A mini centrifuge needs a guard over its rotor that the user can see through, and that tells the machine when it is shut. Sizes in mm from the rotor axis and the bench, front toward −y, lid shut.

- Covers a raised deck, 127 wide, from y −90.5 to 64, top at z 54. Rests on a ledge that falls from z 52.5 at the rear to 35.5 in front.
- Clears tubes turning at radius 50, and caps up to z 98.
- Hinge: 3 mm pins on y 71.5, z 56.5, in troughs 5.1 wide at x ±31.5. The troughs are in a bar from y 68.4 to 75.5, top at z 59.5. Behind the pins each has a sill at z 53.3; the lid must stop on it just past upright.
- Latch: a hook 4 wide at x −21.5 comes from the rotor side, 1.5 deep, underside at z 33.3, sloping 25°. The wall there runs 18.5° askew.
- Slot through the ledge for the latch: x −28 to −15, askew like the wall, and from y −91.5 to −83 at x −21.5. Beside it a sprung pad, 15 wide at x −8, pushes the lid's rim up.
- Switch plunger at (−23, −89), top z 32.2: press at least 1.1, at most 3.3.
- Withstands a thrown tube and ethanol wiping. 20,000 a year.

The lid must be clear and must not shatter, so it is polycarbonate, moulded in a polished tool and gated at the crown. The wall is 2.4 mm, and 1.8 mm in the sunk front panel, without ribs, which would spoil the view.

One tongue serves latch and switch. It is 10 mm wide and 2.1 mm thick, and leans 8° so that it follows the lid's swing into its slot. Its eye is 5.2 mm wide for the 4 mm hook, and the lower edge slopes 25° like the hook. Below the eye the tongue is a wedge, on which the hook finds no rest. The tip ends at z 29.5: it presses the plunger 2.7 mm with the rim on the ledge, and 1.9 mm when the lid has risen 0.8 mm against the hook.

Two knuckles, 4.5 mm wide, have flat backs that meet the hinge bar at 91°. A gusset, which runs out about 14 mm above the pins, spreads that load up the lid's back. Side pins core the knuckles, and a lifter frees the tongue.

The model, in build123d:

```python
"""Lid."""

from itertools import accumulate
from math import cos, radians, sin, tan
from build123d import *

DECK = 54
LID_LINE = [(37, 68), (50.5, 64), (58.5, 52), (64.3, 30.5), (66.7, 0), (64.2, -30.5), (55.3, -61.6), (35.8, -83.7), (0, -93.7)]
CROWN_LINE = [(8, 68), (26, 63.5), (43, 53), (60, 29), *LID_LINE[4:]]  # the dome loses its rear corners as it rises
LEDGE = [(-60, 35.5), (-25, 37.5), (5, 42.5), (35, 48.5), (64, 52.5)]  # y, z along the ledge
RIM = [(-80, 35.5), (-45, 36.5), (-22, 39), (0, 45.5), (15, 50.5), (35, 53), (62, 53.3)]  # the lid's rim meets the ledge in front, and waves along the deck's wall
LEDGE_LOW = LEDGE[0][1]
CROWN_Y, LEAN = 10, 0.0012  # deck wall and lid draw in toward the crown by this share for each mm of height
LID_WALL, LID_H, DOME_Y, CREASE_DEEP = 2.4, 72, 20, 0.6
CREASE = [(-90, 30), (-6, 128)]  # y, z of the slanted plane that bounds the sunk front panel
HINGE_Y, HINGE_Z, OPEN = 71.5, 56.5, 91
BAR_BACK = 75.5
KNUCKLE_X, KNUCKLE_W, KNUCKLE_R, KNUCKLE_H = 31.5, 4.5, 3.2, 20  # a gusset spreads the stop's load up the lid's back
HINGE_PIN_D = 3
TONGUE_X, TONGUE_Y, TONGUE_W, TONGUE_T, TONGUE_TIP = -21.5, -89.1, 10, 2.1, 29.5
TONGUE_LEAN, TONGUE_SKEW = 8, 18.5  # it lies along the lid's swing, and along the deck's wall
EYE_W = 5.2
EYE_Z = 32.5
EYE_TOP = 36.3
CATCH_ANGLE = 25


def slope(angle):
    return tan(radians(angle))


def block(x, y, size, z0, z1, draft=1, corner=0):
    """A rib or pocket of this size at z0, that narrows toward z1; with a negative draft it widens."""
    high = abs(z1 - z0)
    if draft < 0:
        return block(x, y, [v - 2 * high * slope(draft) for v in size], z1, z0, -draft, corner)
    with BuildPart() as rib:
        with BuildSketch():
            RectangleRounded(*size, corner) if corner else Rectangle(*size)
        extrude(amount=high, taper=draft)
    return Pos(x, y, z0) * Rot(180 * (z1 < z0), 0, 0) * rib.solid()


def across(profile, x0, x1):
    """A profile of y, z points, drawn along x."""
    return Solid.extrude(Face(Wire.make_polygon([(x0, y, z) for y, z in profile])), (x1 - x0, 0, 0))


def skewed(profile, w):
    """A profile of y, z points at the tongue's middle, drawn along the deck's wall to this width."""
    shift = w * slope(TONGUE_SKEW)
    return Solid.extrude(Face(Wire.make_polygon([(TONGUE_X - w / 2, y + shift / 2, z) for y, z in profile])), (w, -shift, 0))


def outline(half, inset, z, share=1, toward=CROWN_Y, shape=None):
    """A closed outline at height z, moved in by inset and drawn toward a point on y to this share of its size, and so far into another shape."""
    points, ends = ([Vector(x, y) for x, y in line + [(-x, y) for x, y in line[-2::-1]]] for line in (half, shape or half))
    steps = [0, *accumulate((b - a).length for a, b in zip(points, points[1:]))]
    points = [b + (a - b) * min(share, 1) ** 4 for a, b in zip(points, ends)]
    curve, crown = Edge.make_spline(points, [(1, 0, 0)] * 2, parameters=steps, scale=False), Vector(0, toward)
    inward = [curve.tangent_at(p).cross(Vector(0, 0, 1)) for p in points]
    points = [crown + (p + n * inset - crown) * share + Vector(0, 0, z) for p, n in zip(points, inward)]
    return Wire([Edge.make_spline(points, [(share, 0, 0)] * 2, parameters=steps, scale=False), Edge.make_line(points[-1], points[0])])


def lean(z):
    return 1 + LEAN * (DECK - z)


def below(line, drop=0):
    """All that lies below a wave of y, z points."""
    wave = [Vector(-120, y, z - drop) for y, z in line]
    rest = Wire.make_polygon([wave[-1], (-120, 140, wave[-1].Z), (-120, 140, -30), (-120, -140, -30), (-120, -140, wave[0].Z), wave[0]], close=False)
    return Solid.extrude(Face(Wire([Edge.make_spline(wave, [(0, 1, 0)] * 2), *rest.edges()])), (240, 0, 0))


def hinge_bores(d, x0, x1):
    return [Solid.make_cylinder(d / 2, x1 - x0, Plane((s * x0, HINGE_Y, HINGE_Z), z_dir=(s, 0, 0))) for s in (1, -1)]


def on_tongue(z, depth=0):
    """y, z of the shut lid's tongue, so deep under its inner face."""
    return TONGUE_Y + (LEDGE_LOW - z) * slope(TONGUE_LEAN) - depth, z


def dome(inset):
    """The lid's outer form, or its room with the wall as inset, shut and before the rim is cut."""
    rows = [(z, 1) for z in range(DECK - 27, DECK, 9)]
    rows += [(DECK + (LID_H - inset) * sin(a), cos(a)) for a in map(radians, (0, 8, 16, 24, 32, 40, 48, 56, 64, 72, 80, 87))]
    return Solid.make_loft([outline(LID_LINE, inset, z, share * lean(z), DOME_Y + (CROWN_Y - DOME_Y) * share**8, CROWN_LINE) for z, share in rows])


def knuckles():
    """Each has a flat back, which lies on the bar's sill when the lid is open."""
    with BuildPart() as lugs:
        for s in (1, -1):
            with BuildSketch(Plane.YZ.offset(s * KNUCKLE_X)):
                with Locations((HINGE_Y, HINGE_Z)):
                    Circle(KNUCKLE_R)
                    with Locations(Rot(0, 0, OPEN - 90)):
                        Polygon((KNUCKLE_R, 0), (KNUCKLE_R, BAR_BACK - HINGE_Y), (-11, KNUCKLE_H), (-11, 0), align=None)
                    Polygon((0, 0), (-4.5, 0), (-4.5, -KNUCKLE_R), (0, -KNUCKLE_R), align=None)
            extrude(amount=KNUCKLE_W / 2, both=True)
        add([block(s * KNUCKLE_X, HINGE_Y, (KNUCKLE_W, 26), HINGE_Z, HINGE_Z + h) for s in (1, -1) for h in (KNUCKLE_H + 1, -5)], mode=Mode.INTERSECT)
    return lugs.part


def tongue():
    """Below the eye it is a wedge, on which the hook finds no rest."""
    root = LEDGE_LOW + 5
    blade = [on_tongue(root), on_tongue(EYE_Z), on_tongue(TONGUE_TIP, 0.8), on_tongue(TONGUE_TIP, TONGUE_T - 0.5), on_tongue(TONGUE_TIP + 1.2, TONGUE_T),
             on_tongue(LEDGE_LOW + 1, TONGUE_T), on_tongue(root, 1)]
    eye = [(on_tongue(EYE_Z)[0] - run, EYE_Z + run * slope(CATCH_ANGLE)) for run in (-1, 3)] + [on_tongue(EYE_TOP, 3), on_tongue(EYE_TOP, -1)]
    return skewed(blade, TONGUE_W) - skewed(eye, EYE_W)


(y0, z0), (y1, z1) = CREASE
with BuildPart() as lid:
    add(dome(0))
    add(across([(y0, z0), (y1, z1), (-110, z1), (-110, z0)], -80, 80) - dome(CREASE_DEEP), mode=Mode.SUBTRACT)
    add(below(RIM), mode=Mode.SUBTRACT)
    add(knuckles())
    add(dome(LID_WALL), mode=Mode.SUBTRACT)
    add(hinge_bores(HINGE_PIN_D + 0.2, KNUCKLE_X - KNUCKLE_W, KNUCKLE_X + KNUCKLE_W), mode=Mode.SUBTRACT)
    add(tongue())

result = lid.part
```
